- Job: gives a driven wheel of a robotic lawn mower its grip on grass, wet or dry, on slopes up to 35%.
- Sits on a rim of glass-filled polypropylene, 43.5 mm wide. Measured from the rim's inboard edge, its diameter is 170.2 mm at 0, 171 mm at 26 mm and 170.4 mm at the outboard edge.
- The axle runs 95 mm above the ground, which fixes the rolling radius.
- Torque: 2.5 N m in steady driving, 4.8 N m when the wheel is blocked. Weight on the wheel: about 30 N.
- Speed: 35 rpm. It also crosses paving.
- Sun, rain, soil and grass sap, for years.
- 40,000 a year.

Grip, and a lasting hold on the rim, decide this piece. I mould a thermoplastic elastomer straight over the rim, with a grade that bonds to polypropylene. The worst torque pulls with 4.8 / 0.0855 = 56 N on some 22,500 mm² of bond, under 0.01 MPa, so the rim needs no keys.

The band is 42 mm wide and 5 mm thick at the rim's largest diameter. Lugs 4.5 mm high bite into the turf. They stand in two rows of 26, staggered by half a pitch. On paving, one row alone would let the axle drop 0.4 mm between lugs; the stagger cuts that to under 0.1 mm.

The mould parts where the rim is largest, 26 mm from its inboard edge. Band and lugs taper from there to both sides, so each half draws off without slides. The lugs narrow from 6.5 mm at the root to 4.8 mm at the crest.

The part in CadQuery (millimetres):

```python
"""Tyre. A band moulded over the rim, with two staggered rows of lugs.

z runs outward along the axle from the mower's middle; the rim's inboard edge lies at z = 134."""

import cadquery as cq

WHEEL_R, TYRE_X, LUG_H, LUGS = 95, (134, 176), 4.5, 26
RIM_R = 85.5
WEB_X = (160, 163.6)
RING_X = 180

(inner, outer), root = TYRE_X, WHEEL_R - LUG_H
rim_at_outer = RIM_R - 0.3 * (outer - WEB_X[0]) / (RING_X - 2.5 - WEB_X[0])
tyre = (
    cq.Workplane("XZ")
    .polyline([(RIM_R - 0.4, inner), (root - 1, inner), (root, WEB_X[0]), (root - 1, outer), (rim_at_outer, outer), (RIM_R, WEB_X[0])])
    .close()
    .revolve(360, (0, 0), (0, 1))
)
for row, end in enumerate((inner, outer)):
    lug = (
        cq.Workplane("XY", origin=(0, 0, WEB_X[0]))
        .polyline([(root - 2, -3.6), (WHEEL_R - 0.03, -2.4), (WHEEL_R - 0.03, 2.4), (root - 2, 3.6)])
        .close()
        .extrude(end - WEB_X[0], taper=1)
        .val()
    )
    lugs = (
        cq.Workplane("XY")
        .polarArray(0, row * 180 / LUGS - 90, 360, LUGS)
        .eachpoint(lambda loc: lug.moved(loc))
    )
    tyre = tyre.union(lugs)

result = tyre
```
